Each indicator of an outdoor charger needs a piece that carries light from a lamp on a circuit board to the front panel, and keeps water out of the panel's opening. Taking the panel's underside as datum, the opening is 8.3 × 1.7 mm through 2.5 mm of panel; below it the lid has a pocket 13.2 × 6 mm and 1.2 mm deep, then a slot 9.2 × 2.6 mm down to 2.5 mm, and the board's surface lies at 10 mm with 1.2 mm to be kept free for the lamp. Four are used in each charger, 80,000 a year, at −30 to +50 °C.

Light has to cross 10 mm from board to panel and come out as a neat bar, so I make one solid piece of clear polycarbonate, injection moulded.

The tip is 8 × 1.4 mm and 2.5 mm high, level with the panel's face. Under it a flange of 12 × 5.4 mm, 1.2 mm thick, lies in the lid's pocket. It stops the guide from being pulled out through the panel and gives about 50 mm² for a bead of adhesive, which closes the opening against water.

The stem below is 8 × 2 mm, a little thicker than the tip, and passes the lid's slot with 0.3 mm to spare on its long sides. It ends 1.6 mm above the board, close to the lamp without touching it. Tip and stem both taper 1° away from the flange, where the mould parts.

CAD program (CadQuery, mm):

```python
"""Light guide."""

import cadquery as cq

DRAFT = 1
RIM_H = 14.5
RECESS_Z = 12
LIGHT_W = 8
LIGHT_H = 1.4
LEDGE, LEDGE_T = 2, 1.2  # flange: overhang on each side, thickness
BOARD_T = 1.6
CONTROL_Z = 0.4
CONTROL_TOP = CONTROL_Z + BOARD_T


def pad(w, h, z0, z1, taper=0):
    """Rectangular pad from z0 to z1, narrowing towards z1."""
    plane = cq.Plane(origin=(0, 0, z0), xDir=(1, 0, 0), normal=(0, 0, z1 - z0))
    return cq.Workplane(plane).rect(w, h).extrude(abs(z1 - z0), taper=taper)


result = (
    pad(LIGHT_W, LIGHT_H, 0, RIM_H - RECESS_Z, DRAFT)
    .union(pad(LIGHT_W + 2 * LEDGE, LIGHT_H + 2 * LEDGE, 0, -LEDGE_T, DRAFT))
    .union(pad(LIGHT_W, LIGHT_H + 0.6, -LEDGE_T, CONTROL_TOP + 1.6 - RECESS_Z, DRAFT))
)
```
